This part carries a cleaning robot's scrubbing head. Origin: on the hood's flat top, mid-width, above the roller's axis; y forward, z up. The hood is screwed up to it at (±190, −39) and (±85, −39); a 32 mm spigot rises at (0, −34.5) and a 12.8 mm elbow at (−205, 28.5). End plates, inner faces 446.2 mm apart, take M4 screws at y 41 and −44, z −32.5, with a 440 mm roller between them. Two yokes, 112 mm wide over their bushes, carry it on 7.9 mm pins at y −78, z −42.5 and −13.5. A 6 mm crank pin crosses x 29.5 to 39.5 and circles at 15 mm about y 0, z 61.5, on the forward side. It must lift the head 25 mm, yet leave it free to sink 5 mm and ride up 25 mm. Pull 35 N; lower pin 330 N rearward; always wet; 2,000 a year.

Everything that holds the head meets here, so one folded sheet keeps the positions true to each other. It stays wet, which settles 304 stainless, 1.9 mm thick.

- **Ends:** four tabs, 16 mm wide, fold down with outer faces 446.2 mm apart. Inside they leave 1.2 mm at each end of the roller. Pressed-in nuts take the M4 screws.
- **Links:** two lugs fold down 113 mm apart inside, so the 112 mm yokes have 1 mm of side play. A push of 165 N at each lower hole bends a lug, 31 mm wide at its root, at about 22 MPa.
- **Lift:** a 38 mm wide hanger is cut out of the top and folded up at x 35. Its window is 27 mm wide, which leaves 3 mm on each side of the pin's path. It is 38 mm high, so a 6 mm pin has 32 mm of free travel for sinking and riding up.

The part in CadQuery (millimetres):

```python
"""Head carrier. Here z = 0 is the floor, and the brief's origin lies at (0, 70, 73.5)."""

import math
import cadquery as cq

SIDES = (1, -1)
GAUGE = 1.9
CLINCH = {4: (5.4, 7.9, 2), 5: (6.4, 8.7, 2), 6: (8.7, 11, 4)}  # self-clinching nuts by thread: hole, body, height
ROLLER_Y = 70
ROLLER_L = 440
HOOD_FRONT = 108
HOOD_TOP = 73.5
HOOD_SCREWS, SPIGOT_Y = [(x, 31) for x in (-190, -85, 85, 190)], 35.5
DRIP_AT = (98.5, 64)
DRIP_ELBOW_X = -205
PUSH_IN_D = 12.8
END_X = ROLLER_L / 2 + 1.2 + GAUGE
END_YS = (111, 26)
END_Z = 41
LINK_GAP = 29
LINK_Y, LINK_Z, LUG_X = -8, 31, 56.5  # the head's lower pivot, and the inner faces of the lugs
CRANK_Z = 135
CRANK_THROW = 15
TOUCHDOWN = 48  # degrees from the crank's bottom at which the roller meets a level floor: 25 mm of lift above, 5 mm of float below
PIN_WAY = cq.Vector(0, math.sin(math.radians(TOUCHDOWN)), -math.cos(math.radians(TOUCHDOWN)))
HANGER_X = 35
HANGER_Y = ROLLER_Y + CRANK_THROW / 2
PORT_D = 32


def fold(point, out, width, t, up=False):
    """The square bend, of inside radius t, that leaves a sheet's underside at this point, towards +x or -x (out = 1 or -1)."""
    x, y, z = point
    axis, side = (2 * t, -1) if up else (-t, 1)  # the bend's axis above the underside, and the side of it on which the sheet lies
    q = math.sqrt(0.5)
    return (
        cq.Workplane("XZ", origin=(x, y + width / 2, z))
        .moveTo(0, axis + side * t)
        .threePointArc((out * t * q, axis + side * t * q), (out * t, axis))
        .lineTo(out * 2 * t, axis)
        .threePointArc((out * 2 * t * q, axis + side * 2 * t * q), (0, axis + side * 2 * t))
        .close()
        .extrude(width)
    )


t, z = GAUGE, HOOD_TOP
end, lug, tongue, tab = END_X - 2 * t, LUG_X - t, LINK_Y - 11, 16
lintel, hanger_w, window = CRANK_Z + CRANK_THROW * PIN_WAY.z + 3, 38, (27, 38)

rear, front = END_YS[1] - tab / 2, END_YS[0] + tab / 2
half = [(lug, tongue), (lug, rear - 6), (lug - 2, rear - 5), (lug - 2, rear), (end, rear), (end, rear + tab), (end - 3, rear + tab + 1), (end - 3, front - tab - 1),
        (end, front - tab), (end, front), (end - 30, front), (end - 45, HOOD_FRONT)]
carrier = (
    cq.Workplane("XY", origin=(0, 0, z))
    .polyline(half + [(-x, y) for x, y in half[::-1]]).close()
    .pushPoints([(0, SPIGOT_Y)]).circle(PORT_D / 2 + 1)
    .pushPoints(HOOD_SCREWS).circle(2.1)
    .pushPoints([(DRIP_ELBOW_X, DRIP_AT[0])]).circle(PUSH_IN_D / 2 + 0.6)
    .pushPoints([(HANGER_X - t + 68 / 2, HANGER_Y)]).rect(68, hanger_w + 5)  # the hanger is lanced from the top
    .extrude(t)
)
carrier = carrier.union(fold((HANGER_X - t, HANGER_Y, z), 1, hanger_w, t, up=True))

# the crank pin lifts by this window's top; lowered, the head floats, and can ride up its whole lift over an obstacle
hanger_h = lintel + 7 - z - 2 * t
hanger = (
    cq.Workplane("YZ", origin=(HANGER_X, HANGER_Y, z + 2 * t + hanger_h / 2))
    .rect(hanger_w, hanger_h)
    .extrude(t)
)
opening = (
    cq.Workplane("YZ", origin=(HANGER_X, HANGER_Y, lintel - window[1] / 2))
    .rect(*window)
    .extrude(t)
    .edges("|X").fillet(2)
)
carrier = carrier.union(hanger.cut(opening))

tab_h = z - t - END_Z + tab / 2
for s in SIDES:
    for y in END_YS:
        carrier = carrier.union(fold((s * end, y, z), s, tab, t))
    tabs = (
        cq.Workplane("YZ", origin=(s * (END_X - t / 2) - t / 2, 0, 0))
        .pushPoints([(y, z - t - tab_h / 2) for y in END_YS]).rect(tab, tab_h)
        .pushPoints([(y, END_Z) for y in END_YS]).circle(CLINCH[4][0] / 2)
        .extrude(t)
    )
    carrier = carrier.union(tabs)
    carrier = carrier.union(fold((s * lug, (tongue + rear - 6) / 2, z), s, rear - 6 - tongue, t))
    link_lug = (
        cq.Workplane("YZ", origin=(s * (LUG_X + t / 2) - t / 2, 0, 0))
        .polyline([(tongue, z - t), (tongue, LINK_Z - 10), (LINK_Y + 10, LINK_Z - 10), (rear - 6, z - 12), (rear - 6, z - t)]).close()
        .pushPoints([(LINK_Y, LINK_Z), (LINK_Y, LINK_Z + LINK_GAP)]).circle(4.1)
        .extrude(t)
    )
    carrier = carrier.union(link_lug)

result = carrier
```
